- Closes the rear of a flat 170 mm leg motor in a walking robot, holds the rotor's rear bearing and carries the driver board.
- Datum: motor axis; z = 0 on the housing's rim, outward positive. Angles run anticlockwise as seen from the motor.
- Housing: 170 outside, 154 bore, eight M3 threads on a 162 mm circle, the first at 7.5°.
- Bearing: 16 outside, 5 wide, z = 0 to 5. A 10 mm hub leaves through the centre and carries a 32 mm encoder ring, which turns between cover and board from z = 6.5 to 9.
- Rotor: a 26 mm hub comes within 1 mm of z = 0, and the 149.5 mm rim within 4 mm.
- Board: underside at z = 11, M2.5 screws at (±24, ±30). Its hot area is x 19 to 41, y ±17, cooled through a soft pad squeezed to 3 mm.
- Three motor leads in a lining of 16.5 (radial) x 20 mm, at 30°, with its outer end at radius 83.5.
- Four M3 cable mounts on a 160 mm circle, at 0°, 90°, 180° and 270°.
- Currents of 36 A make heat. Quantity: 40 a year.

The cover is bearing seat, lid and heat sink at once, so it is aluminium: 7075-T6, turned, with the features on the rear face milled, then black anodised.

A 153.96 mm spigot, 1.5 high, centres it in the housing and so lines up the bearing. The bearing sits in a 16 mm bore, 5 deep, behind a 1 mm lip. Rim and hub are 6 mm thick and the web between them is 3 mm, which saves weight.

Four bosses, 5 mm high, lift the board to z = 11. Under the hot area a 22 × 34 mm land rises 2 mm, so that exactly 3 mm remains for the soft pad. The M3 heads sink 3.2 mm and stay below the face. The lead slot is 16.7 × 20.2 mm, 0.1 mm larger than the lining all round. Only about 1.2 mm of rim remains outside its corners.

CAD program (FreeCAD, mm):

```python
"""Pancake cover. Here the housing's rim is at z = -42, and outward is -z."""

import math

import FreeCAD as App
import Part
from FreeCAD import Vector

CLEAR = {2: 2.4, 2.5: 2.9, 3: 3.4, 4: 4.5, 5: 5.5, 6: 6.6, 8: 9}
SINK = {2: 4.2, 2.5: 4.8, 3: 6, 4: 7.5, 5: 9, 6: 11}
LEAD_IN = 0.4
SLIP = 0.04
B688 = (8, 16, 5)

DRIVER_SPAN = (48, 60)  # between its screws, along x and y
DRIVER_LIFT = 5  # from the rear face to the board
DRIVER_SCREWS = [(u * DRIVER_SPAN[0] / 2, v * DRIVER_SPAN[1] / 2) for v in (1, -1) for u in (1, -1)]
BIG_PHASE_ANGLE = 30
LEAD_R = 79
LEAD_HALF = 9
GROMMET_WALL = 1
PANCAKE_D = 170
PANCAKE_PAD, PAD_T = (19, 41, -17, 17), 3
PANCAKE_ROOM = 154
PANCAKE_RIM, PANCAKE_BACK, COVER_CIRCLE, COVER_SCREWS = -42, -48, 162, 8
COVER_MOUNTS = 160


def polar(radius, angle):
    return radius * math.cos(math.radians(angle)), radius * math.sin(math.radians(angle))


def ring_of(circle, count, start):
    """Spots on a bolt circle."""
    return [polar(circle / 2, start + k * 360 / count) for k in range(count)]


def oblong(u0, u1, v0, v1, start, end):
    low, high = sorted((start, end))
    return Part.makeBox(u1 - u0, v1 - v0, high - low, Vector(u0, v0, low))


def turned(*corners):
    """Revolves corners (diameter, z) or (diameter, z, chamfer) about z."""
    points = []
    for i, (d, z, *size) in enumerate(corners):
        corner = Vector(d / 2, 0, z)
        if not size:
            points.append(corner)
            continue
        for beside in (corners[i - 1], corners[(i + 1) % len(corners)]):
            side = Vector(beside[0] / 2, 0, beside[1]) - corner
            side.normalize()
            points.append(corner + side * size[0])
    face = Part.Face(Part.makePolygon(points + points[:1]))
    return face.revolve(Vector(0, 0, 0), Vector(0, 0, 1), 360)


def holes(d, start, end, spots):
    return [Part.makeCylinder(d / 2, abs(end - start), Vector(u, v, min(start, end))) for u, v in spots]


def bosses(d, start, end, spots):
    return holes(d, start, end, spots)


def counterbores(size, start, head, end, spots):
    return holes(CLEAR[size], start, head, spots) + holes(SINK[size], head, end, spots)


COVER_SPOTS = ring_of(COVER_CIRCLE, COVER_SCREWS, BIG_PHASE_ANGLE - 180 / COVER_SCREWS)


def lead_way(start, end, more):
    """A slot for the phase leads, which pass outside the rotor."""
    slot = oblong(LEAD_R - 11 - more, LEAD_R + 3.5 + more, -LEAD_HALF - more, LEAD_HALF + more, start, end)
    upright = [e for e in slot.Edges if e.BoundBox.ZLength > abs(end - start) / 2]
    slot = slot.makeFillet(4.2 + more, upright)
    return slot.rotated(Vector(0, 0, 0), Vector(0, 0, 1), BIG_PHASE_ANGLE)


back, rim, pilot, board = PANCAKE_BACK, PANCAKE_RIM, PANCAKE_ROOM - SLIP, PANCAKE_BACK - DRIVER_LIFT
part = turned((13, back), (PANCAKE_D, back, 0.5), (PANCAKE_D, rim), (pilot, rim), (pilot, rim + 1.5, LEAD_IN), (148, rim + 1.5), (148, back + 3), (72, back + 3), (72, rim),
              (B688[1], rim, LEAD_IN), (B688[1], back + 1), (13, back + 1))
part = part.fuse(bosses(5.5, back, board, DRIVER_SCREWS) + [oblong(*PANCAKE_PAD, back, board + PAD_T)])
part = part.cut(holes(2.5, board, back + 1.5, DRIVER_SCREWS))
part = part.cut(counterbores(3, rim, back + 3.2, back, COVER_SPOTS))
part = part.cut(holes(3, back, rim, ring_of(COVER_MOUNTS, 4, 0)))
part = part.cut(lead_way(back, rim + 2, GROMMET_WALL + 0.1))

result = part.removeSplitter()
Part.show(result)
```
